Please do the shelf for our display cabinet: three a cabinet, 3,000 a year. It carries 210 N spread evenly and may sag 4 mm.

Zero is the shelf's centre. It lies loose on four corner supports centred 450 mm to left and right, with keepers 380 mm apart front to back. Corner posts stand 460 mm out; the rear pair begins 163 mm back, the front pair 177 mm forward. Between the posts, the side glass has its inner face 484 mm out, and small goods shouldn't fall down that gap.

Four ribs, 348 mm long and 23.2 mm high, will be welded underneath from front to back; their ends need holding. The owner puts the shelf in from the front, tilted, through a 920 mm opening, and shouldn't have to think about which way round it goes.

Two long edges do the spanning, so the shelf is a tray: 0.8 mm DC01, 944 × 376 mm, 25 mm deep. Each long edge folds down and returns 20 mm, which also gives the rib ends a ledge. With 20 mm of deck counted, an edge has I ≈ 5,500 mm⁴, and 105 N over 900 mm sags it about 0.86 mm.

The depth leaves 2 mm to each keeper. At the corners I notch the tray round the posts. Its long edges are 907 mm, 6.5 mm short of each post, while the ends reach out to 472 mm, 12 mm from the glass. The rear posts are nearer, so they set the notch, and I repeat it at the front. The shelf then fits either way round.

At 944 mm it is longer than the opening, but tilted by 20° it spans under 900 mm.

The short ends are hemmed for safe handling. It is laser cut, folded and powder coated with its ribs.

The model, in CadQuery:

```python
"""Shelf. Alike at front and rear, so that it fits either way round."""

import cadquery as cq

WIDTH = 1000
DEPTH = 440
OVERHANG = 5
POST_W = 35
POST_D = 45
STILE_T = 15
DECK = 0.8
PLATE = 3
HEM = 6
X_OUT, Y_OUT = WIDTH / 2 - OVERHANG, DEPTH / 2 - OVERHANG
X_IN = X_OUT - POST_W
Y_IN = Y_OUT - POST_D
SHELF_H = 25
SHELF_X = 472
SHELF_Y = 188
SHELF_PLAY = 2
SUPPORT_Y = SHELF_Y + SHELF_PLAY + PLATE
Y_SHELF = Y_OUT - STILE_T - SUPPORT_Y
RETURN, NOTCH_X, NOTCH_Y = 20, X_IN - 6.5, Y_IN - Y_SHELF - 4  # return under a long edge; notches for the posts


def hemmed(w, h, t, length):
    """Sheet with two edges folded down and hemmed inward."""
    r = 1.5 * t
    base = cq.Workplane("XY", origin=(0, 0, r - h))
    inside = (
        base.box(w - 2 * t, length, h - r - t, centered=(True, True, False))
        .edges("|Y and >Z")
        .fillet(t)
    )
    sheet = (
        base.box(w, length, h - r, centered=(True, True, False))
        .edges("|Y and >Z")
        .fillet(2 * t)
        .cut(inside)
    )
    hem = (
        cq.Workplane("XZ")
        .moveTo(-w / 2, r - h)
        .threePointArc((-w / 2 + r, -h), (-w / 2 + 2 * r, r - h))
        .lineTo(-w / 2 + 2 * r, HEM * t - h)
        .lineTo(-w / 2 + 2 * r - t, HEM * t - h)
        .lineTo(-w / 2 + 2 * r - t, r - h)
        .threePointArc((-w / 2 + r, t - h), (-w / 2 + t, r - h))
        .close()
        .extrude(length / 2, both=True)
    )
    return sheet.union(hem).union(hem.mirror("YZ"))


def returned(y, h, inward, t, length):
    """Sheet with its long edges folded down and then inward."""
    inside = (
        cq.Workplane("XY")
        .box(length, 2 * (y - t), h - 2 * t)
        .edges("|X")
        .fillet(t)
        .translate((0, 0, -h / 2))
    )
    opening = cq.Workplane("XY").box(length, 2 * (y - inward), h / 2).translate((0, 0, -h))
    return (
        cq.Workplane("XY")
        .box(length, 2 * y, h)
        .edges("|X")
        .fillet(2 * t)
        .translate((0, 0, -h / 2))
        .cut(inside)
        .cut(opening)
    )


result = hemmed(2 * SHELF_X, SHELF_H, DECK, 2 * NOTCH_Y).union(
    returned(SHELF_Y, SHELF_H, RETURN, DECK, 2 * NOTCH_X)
)
```
